A cleaning robot charges through its plastic cover. This part holds the charge receiver close beneath the cover, above the battery.

Datum: centre of the receiver, at the height of the body's rim; x forward, y across.
- The rim's inner edges lie at y ±165 mm. It has M4 threads at x ±24, y ±172 mm. A gasket starts at y ±178.5 mm.
- The receiver is 150 × 120 × 27 mm and weighs 0.75 kg. Its underside has four M4 threads at x ±28, y ±45 mm and a 7 mm lead in the middle.
- The cover's inner face is 88 mm above the rim. The receiver's top must lie 2 to 5 mm below it and never touch it.
- Allow twice the receiver's weight for jolts.
- Cables pass beneath. 300 a year.

A folded strap spans the opening and leaves the space below free for cables. I use 2 mm 5052-H32, which bends well, cut 76 mm wide and folded into a hat with four square bends.

Its top stands 58 mm above the rim. With the 27 mm receiver on it, about 3 mm remains to the cover. Twice the receiver's weight is 15 N. Treated as a plain 266 mm beam, the top would move at most 1.7 mm, so it stays clear even on a rebound, and the legs stiffen it further.

The feet reach y ±177 mm, enough for the M4 screws and 1.5 mm short of the gasket. The receiver is screwed on from below before the bridge goes in, and its lead drops through a 16 mm hole in the middle.

The model, in CadQuery:

```python
"""Coil bridge.

x and y start at the receiver's centre; z = 0 lies 114 mm below the top of the rim, on which the feet stand.
"""

import cadquery as cq

SIDES = (-1, 1)
CLEAR = {3: 3.4, 4: 4.5, 5: 5.5, 6: 6.6}  # clearance holes
TUB_Z1 = 110
RIM_T = 4
RIM_TOP = TUB_Z1 + RIM_T
COVER_Y = 184
WELL_INSET = 12
COIL_X = -152
COIL_SCREWS = [(u, v) for u in (-28, 28) for v in (-45, 45)]
BRIDGE_T, BRIDGE_W, BRIDGE_TOP, BRIDGE_Y, BRIDGE_FOOT = 2, 76, 172, 132, 177
BRIDGE_SCREWS = [(COIL_X + u, s * (COVER_Y - WELL_INSET)) for s in SIDES for u in (-24, 24)]
PAN_WAY = 16


def round_bends(body, corners, r):
    """Round the edges along x at the (y, z) corners, on both sides of the strap."""
    edges = [
        body.edges("|X").edges(cq.selectors.NearestToPointSelector((0, s * y, z))).val()
        for s in SIDES
        for y, z in corners
    ]
    return body.newObject(edges).fillet(r)


def hat(foot, wall, z0, z1, t, width):
    """A strap across y: feet on z0, walls whose inner faces lie at wall, and a top whose underside is z1."""
    under = [(foot, z0), (wall, z0), (wall, z1), (-wall, z1), (-wall, z0), (-foot, z0)]
    over = [
        (-foot, z0 + t),
        (-wall - t, z0 + t),
        (-wall - t, z1 + t),
        (wall + t, z1 + t),
        (wall + t, z0 + t),
        (foot, z0 + t),
    ]
    body = cq.Workplane("YZ").polyline(under + over).close().extrude(width / 2, both=True)
    body = round_bends(body, [(wall + t, z0 + t), (wall, z1)], t)  # inside of the bends
    return round_bends(body, [(wall, z0), (wall + t, z1 + t)], 2 * t)  # outside of the bends


bridge = hat(BRIDGE_FOOT, BRIDGE_Y, RIM_TOP, BRIDGE_TOP - BRIDGE_T, BRIDGE_T, BRIDGE_W)
bridge = (
    bridge.copyWorkplane(cq.Workplane("XY", origin=(0, 0, RIM_TOP + BRIDGE_T)))
    .pushPoints([(x - COIL_X, y) for x, y in BRIDGE_SCREWS])
    .hole(CLEAR[4], BRIDGE_T)
)
bridge = (
    bridge.copyWorkplane(cq.Workplane("XY", origin=(0, 0, BRIDGE_TOP)))
    .pushPoints(COIL_SCREWS)
    .hole(CLEAR[4], BRIDGE_T)
    .pushPoints([(0, 0)])
    .hole(PAN_WAY, BRIDGE_T)
)

result = bridge
```
